On a gear hobbing machine, an upright slide carries the arm that steadies the work. This part fills the gap between one cheek of the slide and the flank of its way, and takes out the sideways play.

- Way: hardened, ground cast iron; its flank is vertical and 40 mm wide.
- Slide: 420 mm tall. The gap beside the flank is 8 mm at the slide's foot and widens evenly to 12.2 mm at its top. There the cheek's top face extends to 65 mm from the flank, and can be threaded.
- Play: 0.05 mm when new. It must be reset from above as the faces wear, without taking the slide off, and the setting must hold in both directions.
- Load: up to 17 kN sideways, if the whole peak cutting force reached the arm. It acts at the arm's centre point, 120 mm below the slide's foot, while the slide stands still.
- Motion: 500 mm of travel at 50 mm/s.
- Make 12 a year.

A gap that widens by 1 in 100 calls for a wedge, which adjusts along its whole length with a single screw. This one tapers from 8.15 to 12.35 mm over 420 mm, and its straight face runs on the way.

CuSn12 slides well on hardened iron and wears before the way does. Spread evenly, the load gives 17,000 N / (38 x 400 mm) = 1.12 N/mm². But it acts 340 mm below the middle of the bearing length and tilts the slide, so the pressure at the wedge's tip rises to 1.12 x (1 + 6 x 340/400) = 6.8 N/mm² even without play. With play, the slide leans on the wedge's tip and, 400 mm higher, on the top of the other cheek. The tip then takes 17,000 x 540/400 = 23,000 N; if only its last 20 mm bear, that is 23,000 N / (38 x 20 mm) = 30 N/mm². The bronze yields at about 140 N/mm², which leaves ample room. The wedge is milled from cast bronze flat and scraped to fit.

When new, it stands 20 mm out of the slide. Driving it in by that much closes 20/100 = 0.2 mm of wear, and its tip then ends level with the slide's foot.

A head 15 mm thick reaches 56 mm out from the flank, over the cheek. An M10 screw through it draws the wedge down. A second M10, threaded in the head 18 mm beside the first, pushes against the cheek's top, so the wedge can neither creep in nor work out.

CAD program (FreeCAD, mm):

```python
"""Arm gib, upright as fitted; z = 0 is the slide's top face."""

import FreeCAD as App
import Part
from FreeCAD import Vector

PLAY = 0.05  # running clearance on the way
GIB, GIB_TAPER, GIB_TAKE_UP, GIB_SCREW_PITCH = 8, 1 / 100, 20, 18  # gap at the slide's foot, its taper, the wedge's take-up, pitch of the two screws
GIB_HEAD = 15
ARM_Z = (120, 540)  # above the centre point

# y = 0 is the way's flank and z points out; the seat's length; the gib's width and head
length = ARM_Z[1] - ARM_Z[0]
width = 38
head = 56


def back(z):
    return GIB + (length + z) * GIB_TAPER


tip, neck, top = GIB_TAKE_UP - length, GIB_TAKE_UP, GIB_TAKE_UP + GIB_HEAD
outline = [(PLAY, tip), (back(tip), tip), (back(neck), neck), (head, neck), (head, top), (PLAY, top)]
profile = Part.makePolygon([Vector(-width / 2, y, z) for y, z in outline + outline[:1]])
gib = Part.Face(profile).extrude(Vector(width, 0, 0))

# Clearance hole of the M10 screw, and the tapped hole of the jack screw
screw = Part.makeCylinder(11 / 2, top, Vector(-GIB_SCREW_PITCH / 2, head - 14, 0))
jack = Part.makeCylinder(10 / 2, GIB_HEAD, Vector(GIB_SCREW_PITCH / 2, head - 14, neck))

result = gib.cut([screw, jack])
Part.show(result)
```
